Dirt and fingertips must be kept out of the middle of a three-jaw gripper, where a moving hook rises to 0.5 mm below the body's flat top face. The cover for it lies on that face, on three M2.5 threads 9.8 mm from the axis, midway between the jaws. Along each jaw's direction (0, 120, 240°) the jaw's raised inner end runs just under the top face: its inner side is 11.0 mm from the axis when open, where no gap may show, and its outer side 11.5 mm when closed, with the user's finger standing right behind it. Between the jaws, 7.5 mm bores centred 17.8 mm from the axis stay free, and at most 3 mm of height is available; there is no load but an occasional knock, in a dry hall, and 1,500 are made a year.

The jaws leave a narrow window. The edge must reach past 11.0 mm to cover the open jaw's inner end, and stay short of 11.5 mm to let the finger pass when closed. So the plate has three flats 11.2 mm from the axis.

Between them it keeps a 26 mm circle. This gives the screw heads 0.6 mm of edge and stays 1 mm clear of the bores. The corners are rounded to R3.

It is laser-cut from 2 mm DC01, then drilled and countersunk in a jig, tumbled and blackened, which is enough for a dry hall. The countersinks are 5.2 mm across and 1.25 mm deep. They sink the heads just below the surface and leave 0.75 mm of straight hole, where 1 mm sheet would end in a sharp edge.

The model, in CadQuery:

```python
"""Centre plate."""

import cadquery as cq

JAW_COUNT = 3
JAW_ANGLES = tuple(360 // JAW_COUNT * k for k in range(JAW_COUNT))
SECTOR_ANGLES = tuple(a + 180 // JAW_COUNT for a in JAW_ANGLES)
SINK = 0.1  # countersunk heads lie so far under the face
PLATE_D, PLATE_FLAT, PLATE_T, PLATE_CORNER = 26, 11.2, 2, 3
PLATE_SCREW_R = 9.8
PLATE_SCREW_HEAD = 5
PLATE_SCREW_CLEAR = 2.7

flats = (
    cq.Workplane("XY")
    .polarArray(PLATE_FLAT + PLATE_D / 2, JAW_ANGLES[0], 360, JAW_COUNT)
    .rect(PLATE_D, PLATE_D)
    .extrude(PLATE_T)
)

plate = (
    cq.Workplane("XY")
    .circle(PLATE_D / 2)
    .extrude(PLATE_T)
    .cut(flats)
    .edges("|Z")
    .fillet(PLATE_CORNER)
    .faces(">Z")
    .workplane(origin=(0, 0, PLATE_T))
    .polarArray(PLATE_SCREW_R, SECTOR_ANGLES[0], 360, JAW_COUNT)
    .cskHole(PLATE_SCREW_CLEAR, PLATE_SCREW_HEAD + 2 * SINK, 90)
)

result = plate
```
